Fixed body of a camera head: motor on top, electronics inside, battery behind. 300 a year; dust.

Datum: x forward from rear face, y from centre, z from roll axis.
- Foot at z -112.5, 39x79; block 21.9x39.9x1 centred at x 18; M4 from below at x 7.5 and 25, y ±32
- Motor: 46 pilot, seat at x 11, dowel at (-17.5, 9), four M4 on a 30 circle at 45°; rotor 60 across from x 20; nut 17 across, back to x 8, wires turning down behind; motor's leads come out of its back by a 4 hole at (8.8, -18) and an 11.1x3 slot at (-5.3, -19.7)
- Controller 71x48, centre z -70, M3 at ±31.5, ±20; USB through +y wall at x 16
- Battery 76.6x70.6, centre z -51, front face at x 4.4; cage M3 at ±35.5, ±41 from it
- Three M9 sockets: z -101.3, y 0 and ±17
- Snap-in switch, -y wall: x 30, z -89.5, needs 2 mm wall
- Cradle sweeps from x 42
- Cover 75.6x78.1x2 over the bay, centre z -71.75, M2.5 at ±33, ±33.5 from it
- Camera plate's top 30 to 78 under the axis, read on a scale on the -y wall; 1/4-20 thread on top at x 6.3
- Load down: 100 N at x 152, 30 N at 135

One block of 6061-T6 is milled from six sides and anodised. Motor seat, foot face and electronics bay then share one piece, and 300 a year doesn't carry a casting die.

The body is 39 mm deep, 3 mm short of the cradle. Its upper part thins to a 13 mm upright, and a saddle of 31 mm radius clears the rotor by 1 mm. The bay opens forward, with 3 mm side walls and a floor at x = 6.5, so 2.1 mm remains in front of the battery's recess. Corner blocks 14 mm high take the M4 foot threads; ledges carry the controller.

Behind the motor, a 19 mm hole clears the nut by 1 mm, and a slot leads the wires down into the bay. Where the leads gather, 53 mm of width is 8.6 mm thick: 18 N m over 653 mm³ is 28 MPa. The side wall is thinned locally to 2 mm for the switch.

Two ways for dust into the bay are closed at assembly. The 9x12 mm USB opening would stand open to the bay, so it takes a push-in rubber plug, 9.4x12.4 mm with a 1 mm flange outside. The plug goes 3 mm deep, no further than the wall, as the controller's edge stands 1 mm behind it. The wire slot runs 6.3 mm below the motor's pilot, and the room where the leads gather runs up to 2.9 mm past the pilot's rim; there both are open to the saddle's gap. Once the leads are laid, both are filled over them with neutral-cure silicone outside the pilot, flush with the upright's face and clear of the seat. The motor is screwed on while the silicone is wet, so that it closes against the pilot; a motor that has been taken off needs fresh silicone.

The model, in build123d:

```python
"""Housing."""

import math
from itertools import product as pairs
from build123d import *

AXIS_H = 128  # roll axis above the underside of the base plate, whose foot carries this part
WIDTH = 79
TICK_DEPTH = 0.2
PILOT_EDGE = 0.3
M2_5 = (2.5, 0.45, 2.05)
M3 = (3, 0.5, 2.5)
M4 = (4, 0.7, 3.3)
UNC = (6.35, 1.27, 5.1)
DRILL_ON = 2  # pitches of plain hole under a blind thread
CLEAR_M4 = 4.5
CBORE_M4 = 8
PIN_SLIP_D, PIN_SLIP_DEPTH = 2.1, 3.4
FOOT_TOP = 15.5
REGISTER_L, REGISTER_W, REGISTER_H, REGISTER_R, REGISTER_X = 22, 40, 1, 4.5, 18
FOOT_SCREWS = list(pairs((7.5, 25), (-32, 32)))
FOOT_THREAD = 9.2
HOUSING_D, UPRIGHT_T = 39, 13
HOUSING_BOTTOM, STEP_Z, SHOULDER_Z = FOOT_TOP - AXIS_H, -23, -5.3
EDGE_R, BOSS_R, BOSS_BLEND = 4, 24.5, 5.2
SADDLE_R = 31
HEIGHT_SCALE, HEIGHT_TICKS = (28, 78), (2.3, 3.5)  # reads the plate's distance under the axis
TOP_HOLE_X, TOP_THREAD = 6.3, 8
MOTOR_SCREW_R, MOTOR_CBORE = 15, 7
SEAT_X, PILOT_D = 11, 46  # the motor's seat
BAY_FLOOR_X, BAY_HALF, BAY_BOTTOM, BAY_TOP, BAY_CORNER = 6.5, 36.5, -109, -34.5, 5.2  # electronics bay
BLOCK_Y, BLOCK_R, BLOCK_LOW, BLOCK_HIGH = 27.5, 3, -98.5, -43  # corner blocks for the screws
LEDGE_X, LEDGE_LOW, LEDGE_HIGH = 13, -86, -54  # ledges under the controller
COVER_T = 2
COVER_W = 76
COVER_H = 78.5
COVER_R = 4.2
COVER_Z = (BAY_BOTTOM + BAY_TOP) / 2
COVER_SCREWS = list(pairs((-33, 33), (-33.5, 33.5)))
COVER_THREAD = 5
WIRE_SLOT_W, WIRE_SLOT_L, WIRE_CUT_D, WIRE_CUT_W, WIRE_CUT_Z = 10.5, 24, 32, 5, -40  # wire way behind the motor
NUT_ROOM_D, NUT_ROOM_X, NUT_ROOM_DROP = 19, 3, 8  # room for the shaft's nut, and for the wires to turn down behind it
LEAD_ROOM, LEAD_ROOM_Z = (26, 8.6), -19.8  # gathers the motor's leads into the wire way; silicone closes both outside the pilot
USB_AT, USB_PORT, USB_R = (16, -70), (9, 12), 2.2  # opening in the far wall for a USB micro-B plug, 8.5 x 10.6; a push-in rubber plug keeps dust out
SOCKET_Z, SOCKET_PITCH = -101.3, 17
SOCKETS_AT = [(k * SOCKET_PITCH, SOCKET_Z) for k in (-1, 0, 1)]
SWITCH_AT, SWITCH_CUT, SWITCH_CUT_R = (30, -89.5), (8.5, 13.7), 0.55
SWITCH_WALL, SWITCH_ROOM_X, SWITCH_ROOM, SWITCH_ROOM_R = 2, 24, (10.5, 18), 2.2
SWITCH_ROOM_AT = (SWITCH_WALL - WIDTH / 2 + SWITCH_ROOM[0] / 2, SWITCH_AT[1])
BATTERY_Z, BATTERY_W, BATTERY_H, BATTERY_R = -51, 76.6, 70.6, 2.5
SEAM_X = -5
FRONT_SHELL_D = 9.4
BATTERY_PLAY = 0.2
RECESS_D = SEAM_X + FRONT_SHELL_D
POST_Y = 35.5
POST_Z = 41
POSTS = list(pairs((-POST_Y, POST_Y), (-POST_Z, POST_Z)))
FRAME_THREAD = 6
MOTOR_PIN_AT = (-17.5, 9)
HEAD_ROOM = 0.3
SOCKET_THREAD = 9
SOCKET_FLATS = 8.2
SOCKET_PLAY = 0.1
CONTROLLER_Z = -70
CONTROLLER_THREAD = 5.3
CONTROLLER_SCREWS = list(pairs((-31.5, 31.5), (-20, 20)))
DOWN = (Align.CENTER, Align.CENTER, Align.MAX)


def square(radius):
    """Four places on a circle, at 45 degrees to the axes."""
    a = radius * math.sqrt(0.5)
    return list(pairs((-a, a), (-a, a)))


def bore(d, depth, lead_in=0):
    """A flat-bottomed hole down from each current location."""
    Cylinder(d / 2, depth, align=DOWN, mode=Mode.SUBTRACT)
    if lead_in:
        Cone(d / 2, d / 2 + lead_in, lead_in, align=DOWN, mode=Mode.SUBTRACT)


def tapped(thread, depth):
    """A blind thread with the plain hole under it."""
    d, pitch, drill = thread
    bore(d, depth)
    bore(drill, depth + DRILL_ON * pitch)


def facing(point, normal):
    return Location(Plane(point, z_dir=normal))


def rounded(points, radii):
    """A polygon whose corners have the radii given, in order."""
    with BuildSketch() as outline:
        with BuildLine():
            Polyline(*points, close=True)
        make_face()
        for point, r in zip(points, radii):
            if r:
                fillet(outline.vertices().sort_by_distance((*point, 0))[0], r)
    face = outline.sketch.face()
    return Sketch([face if face.normal_at().Z > 0 else -face])


def both_sides(half):
    """A symmetric outline from the (x, y, radius) corners of its right half."""
    corners = half + [(-x, y, r) for x, y, r in reversed(half)]
    return rounded([c[:2] for c in corners], [c[2] for c in corners])


def engrave(plane, first, last, lengths):
    """Millimetre ticks as 90 degree grooves, every fifth longer. The plane's x runs along the scale, y into the metal, z along the ticks."""
    for length, marks in zip(lengths, ([k for k in range(first, last + 1) if k % 5], [k for k in range(first, last + 1) if k % 5 == 0])):
        with BuildSketch(plane) as grooves:
            with Locations(*[(k, 0) for k in marks]):
                Polygon((0, TICK_DEPTH), (-2 * TICK_DEPTH, -TICK_DEPTH), (2 * TICK_DEPTH, -TICK_DEPTH), align=None)
        extrude(grooves.sketch, amount=length, dir=plane.z_dir, mode=Mode.SUBTRACT)


def double_d(d, flats):
    with BuildSketch() as outline:
        Circle(d / 2)
        Rectangle(flats, d, mode=Mode.INTERSECT)
    return outline.sketch


def socket_hole():
    return double_d(SOCKET_THREAD + SOCKET_PLAY, SOCKET_FLATS + SOCKET_PLAY)


def battery_room():
    with BuildSketch() as outline:
        RectangleRounded(BATTERY_W + 2 * BATTERY_PLAY, BATTERY_H + 2 * BATTERY_PLAY, BATTERY_R + BATTERY_PLAY)
    return outline.sketch


def upright_outline():
    with BuildSketch() as outline:
        add(both_sides([(WIDTH / 2, HOUSING_BOTTOM, 0), (WIDTH / 2, SHOULDER_Z, EDGE_R), (BOSS_R, SHOULDER_Z, BOSS_BLEND), (BOSS_R, 0, 0)]))
        Circle(BOSS_R)
    return outline.sketch


def step_outline():
    with BuildSketch() as outline:
        add(both_sides([(WIDTH / 2, HOUSING_BOTTOM, 0), (WIDTH / 2, STEP_Z, EDGE_R)]))
        Circle(SADDLE_R, mode=Mode.SUBTRACT)
    return outline.sketch


def bay_outline(low, high):
    """The electronics bay, with its four corners left standing below low and above high."""
    return both_sides([(BLOCK_Y, BAY_BOTTOM, BAY_CORNER), (BLOCK_Y, low, BLOCK_R), (BAY_HALF, low, BAY_CORNER),
                       (BAY_HALF, high, BAY_CORNER), (BLOCK_Y, high, BLOCK_R), (BLOCK_Y, BAY_TOP, BAY_CORNER)])


def wire_slot():
    with BuildSketch() as slot:
        with Locations((0, -WIRE_SLOT_L / 2)):
            SlotCenterToCenter(WIRE_SLOT_L, WIRE_SLOT_W, rotation=90)
    return slot.sketch


def nut_room():
    with BuildSketch() as room:
        Circle(NUT_ROOM_D / 2)
        with Locations((0, -NUT_ROOM_DROP / 2)):
            SlotCenterToCenter(NUT_ROOM_DROP, WIRE_SLOT_W, rotation=90)
    return room.sketch


def lead_room():
    with BuildSketch() as room:
        with Locations((0, LEAD_ROOM_Z)):
            SlotOverall(*LEAD_ROOM)
    return room.sketch


front, rear, below = (1, 0, 0), (-1, 0, 0), (0, 0, -1)
with BuildPart() as housing:
    extrude(Plane.YZ * upright_outline(), amount=UPRIGHT_T, dir=front)
    extrude(Plane.YZ.offset(UPRIGHT_T) * step_outline(), amount=HOUSING_D - UPRIGHT_T, dir=front)
    # electronics bay, open to the front
    extrude(Plane.YZ.offset(LEDGE_X) * bay_outline(BLOCK_LOW, BLOCK_HIGH), amount=HOUSING_D, dir=front, mode=Mode.SUBTRACT)
    extrude(Plane.YZ.offset(BAY_FLOOR_X) * bay_outline(LEDGE_LOW, LEDGE_HIGH), amount=HOUSING_D, dir=front, mode=Mode.SUBTRACT)
    with BuildSketch(Plane.YZ.offset(HOUSING_D)):
        with Locations((0, COVER_Z)):
            RectangleRounded(COVER_W, COVER_H, COVER_R)
    extrude(amount=-COVER_T, mode=Mode.SUBTRACT)
    with Locations(*[facing((HOUSING_D - COVER_T, y, COVER_Z + z), front) for y, z in COVER_SCREWS]):
        tapped(M2_5, COVER_THREAD)
    with Locations(*[facing((LEDGE_X, y, CONTROLLER_Z + z), front) for y, z in CONTROLLER_SCREWS]):
        tapped(M3, CONTROLLER_THREAD)
    # motor seat, room for the shaft's nut and the leads, wire way down into the bay
    with Locations(facing((UPRIGHT_T, 0, 0), front)):
        bore(PILOT_D, UPRIGHT_T - SEAT_X, PILOT_EDGE)
    with Locations(facing((SEAT_X, *MOTOR_PIN_AT), front)):
        bore(PIN_SLIP_D, PIN_SLIP_DEPTH)
    extrude(Plane.YZ.offset(NUT_ROOM_X) * nut_room(), amount=UPRIGHT_T - NUT_ROOM_X, dir=front, mode=Mode.SUBTRACT)
    extrude(Plane.YZ.offset(BAY_FLOOR_X) * lead_room(), amount=UPRIGHT_T - BAY_FLOOR_X, dir=front, mode=Mode.SUBTRACT)
    extrude(Plane.YZ.offset(BAY_FLOOR_X) * wire_slot(), amount=UPRIGHT_T - BAY_FLOOR_X, mode=Mode.SUBTRACT)
    with Locations(facing((BAY_FLOOR_X + WIRE_CUT_W, 0, WIRE_CUT_Z), front)):
        bore(WIRE_CUT_D, WIRE_CUT_W)
    # rear face: motor screws, battery recess, cage screws, sockets
    with Locations(*[facing((0, y, z), rear) for y, z in square(MOTOR_SCREW_R)]):
        bore(CLEAR_M4, UPRIGHT_T)
        bore(CBORE_M4, MOTOR_CBORE)
    with BuildSketch(Plane.YZ):
        with Locations((0, BATTERY_Z)):
            add(battery_room())
    extrude(amount=RECESS_D, mode=Mode.SUBTRACT)
    with Locations(*[facing((0, y, BATTERY_Z + z), rear) for y, z in POSTS]):
        tapped(M3, FRAME_THREAD)
    with BuildSketch(Plane.YZ):
        with Locations(*SOCKETS_AT):
            add(socket_hole())
    extrude(amount=BAY_FLOOR_X, mode=Mode.SUBTRACT)
    # underside and top
    with BuildSketch(Plane.XY.offset(HOUSING_BOTTOM)):
        with Locations((REGISTER_X, 0)):
            RectangleRounded(REGISTER_L, REGISTER_W, REGISTER_R)
    extrude(amount=REGISTER_H + HEAD_ROOM, mode=Mode.SUBTRACT)
    with Locations(*[facing((x, y, HOUSING_BOTTOM), below) for x, y in FOOT_SCREWS]):
        tapped(M4, FOOT_THREAD)
    with Locations((TOP_HOLE_X, 0, BOSS_R)):
        tapped(UNC, TOP_THREAD)
    # near wall: switch and height scale; far wall: USB port
    with BuildSketch(Plane.YZ.offset(SWITCH_ROOM_X)):
        with Locations(SWITCH_ROOM_AT):
            RectangleRounded(*SWITCH_ROOM, SWITCH_ROOM_R)
    extrude(amount=HOUSING_D, mode=Mode.SUBTRACT)
    with BuildSketch(Plane.XZ.offset(WIDTH / 2)):
        with Locations(SWITCH_AT):
            RectangleRounded(*SWITCH_CUT, SWITCH_CUT_R)
    extrude(amount=-SWITCH_WALL, mode=Mode.SUBTRACT)
    with BuildSketch(Plane.XZ.offset(-WIDTH / 2)):
        with Locations(USB_AT):
            RectangleRounded(*USB_PORT, USB_R)
    extrude(amount=WIDTH / 2 - BAY_HALF, mode=Mode.SUBTRACT)
    engrave(Plane((HOUSING_D, -WIDTH / 2, 0), x_dir=(0, 0, 1), z_dir=rear), -HEIGHT_SCALE[1], -HEIGHT_SCALE[0], HEIGHT_TICKS)

result = housing.part
```
